Screws are blown one at a time out of a separator block and down a hose. This part connects the two.

The block's underside has a bore 8.05 mm wide and 6 deep, and above it the screw passage of 6.2 mm. The hose is polyurethane, 10 mm outside and 6.5 inside, and comes straight up from below. It is to be held by a small band clamp, 7 mm wide, that closes from 12 to 10 mm.

What passes is an M3 pan-head screw, 5.6 mm across the head, pushed by air at up to 5 bar. It must not find an edge to catch on. The hose has to come off for cleaning, and the part itself stays in the block. One per machine, so 200 a year.

The passage should have no step inward on the way down, so I bore the spout 6.3 mm, between the block's 6.2 and the hose's 6.5. The hose butts on a flat floor inside a socket instead of being pushed over a barb, which would narrow the way.

It is turned from 303, 20 mm long. The 8 mm neck fills the 6 mm deep bore and is glued in, with the shoulder of the socket against the block. Air at 5 bar can creep over the end of the neck as far as the glue, so it acts on the full 8 mm and pushes the spout out with 25 N at most, little for 150 mm² of bond.

The socket is 12 mm deep, 10.1 inside and 11.5 outside, so its wall is 0.7 mm. Two opposite slits, 0.6 wide and 10 long, let the clamp close it on the hose. When they shut, the hose's bore narrows smoothly to about 6 mm, which a 5.6 mm head still passes.

The part in build123d (millimetres):

```python
"""Spout, drawn upside down: z = 0 is the end of the neck, up in the block, and z runs down to the hose."""

from build123d import *

CUT = Mode.SUBTRACT


def pair(half, middle=0):
    return (middle - half, middle + half)


screw_bore = 6.2
inlet_d = 8
hose_d = 10
socket_d = 11.5
socket_depth = 12
socket_slit = (0.6, 10)
spout_len = 20


def shape(points, holes=()):
    """A sketch inside these corners; a third number rounds that corner."""
    with BuildSketch() as sketch:
        with BuildLine():
            Polyline(*(p[:2] for p in points), close=True)
        make_face()
        for x, y, r in (p for p in points if len(p) > 2):
            fillet(sketch.vertices().sort_by_distance((x, y, 0))[0], r)
        for hole in holes:
            add(shape(hole), mode=CUT)
    return sketch.sketch


def slab(xs, ys, zs, mode=Mode.ADD):
    with Locations((sum(xs) / 2, sum(ys) / 2, sum(zs) / 2)):
        Box(*(abs(b - a) for a, b in (xs, ys, zs)), mode=mode)


def revolved(profile, places=None, mode=Mode.ADD):
    """Revolves (radius, z) about the z axis of each place."""
    solid = Solid.revolve((Plane.XZ * shape(profile)).face(), 360, Axis.Z)
    with Locations(*(places or [Location()])):
        add(solid, mode=mode)


length = spout_len
bore = screw_bore + 0.1
lead_in = 0

r, socket, neck, floor = bore / 2, hose_d / 2 + 0.05, length - socket_depth - 2, length - socket_depth
mouth = [(r + lead_in, floor), (r, neck)] if lead_in else [(r, floor)]
with BuildPart() as part:
    revolved([(r, 0), (inlet_d / 2, 0), (inlet_d / 2, neck), (socket_d / 2, neck), (socket_d / 2, length), (socket, length), (socket, floor), *mouth])
    slab(pair(socket_d), pair(socket_slit[0] / 2), (length - socket_slit[1], length), CUT)

result = part.part
```
